The drive wheel of a driverless carrier is sprung. Its carrier slides up and down two upright rods, and each rod runs in two of these bushes, one above the carrier and one below.

- Rod: 38.1 mm, hardened and ground. Running clearance 0.1 mm once fitted.
- Housing: bore 46 mm, 55 mm deep from its end face, with a 0.8 mm lead-in. The end face is 74 mm across. Grease comes from a chamber behind the bore.
- Travel 54 mm, slow and frequent.
- Worst side load: 7.4 kN on a lower bush, when the drive pulls at its peak.
- Each bush also takes the end stop: a tube, 41.3 mm inside and 47.6 outside, lands on the lower one with about 4 kN; a ring buffer 50 mm across rests on the upper one.
- A spring of 54 mm inside diameter surrounds the upper bush's end.
- 40 a year.

Sliding slowly under side load on a hardened rod, with grease, suits phosphor bronze. A bush 50 mm long carries 7,400 / (38.1 × 50) = 3.9 MPa, which is light for it, and still leaves 5 mm of the housing's depth free.

The end stops must not push the bush into its housing, so it has a flange 4 mm thick that rests on the housing's end face. At 52 mm across it covers both the stop tube and the buffer and still passes inside the spring. The stop tube presses on it with about 9 MPa.

The bush is a press fit, 46.08 mm in a 46 mm bore. Pressing it in closes the inside by about as much, so I turn that to 38.28 mm to end at 38.2. A slim taper on the leading end starts it straight, and the bore has a 1 mm chamfer at both ends. The rod is let down from above, so it enters the upper bush at the flange, but the lower one at the other end. After 219 mm without guidance below the upper bush it can arrive there about 0.5 mm off centre, and would catch on a square edge and nick the bronze. The bush is turned from bar in one piece.

CAD program (build123d, mm):

```python
"""Guide bush."""

from build123d import *

BUSH_PRESS = 0.08
ROD_D = 38.1
GUIDE_BORE = 46
GUIDE_BUSH_LENGTH, GUIDE_BUSH_FLANGE = 50, (52, 4)


def half_section(points):
    """A sketch of (radius, z) points, to be revolved about Z."""
    with BuildSketch(Plane.XZ) as section:
        Polygon(*points, align=None)
    return section.sketch


def bush_profile(bore, d, length, flange):
    """A flanged bush, tight in its seat, which closes its bore by as much; the flange stands on z = 0."""
    outside, bore = (d + BUSH_PRESS) / 2, bore + BUSH_PRESS
    return [(bore / 2, 1 - length), (bore / 2 + 1, -length), (outside - 0.5, -length), (outside, 1.5 - length), (outside, 0), (flange[0] / 2, 0),
        (flange[0] / 2, flange[1]), (bore / 2 + 1, flange[1]), (bore / 2, flange[1] - 1)]


GUIDE_BUSH_PROFILE = bush_profile(ROD_D + 0.1, GUIDE_BORE, GUIDE_BUSH_LENGTH, GUIDE_BUSH_FLANGE)

with BuildPart() as bush:
    revolve(half_section(GUIDE_BUSH_PROFILE), Axis.Z)

result = bush.part
```
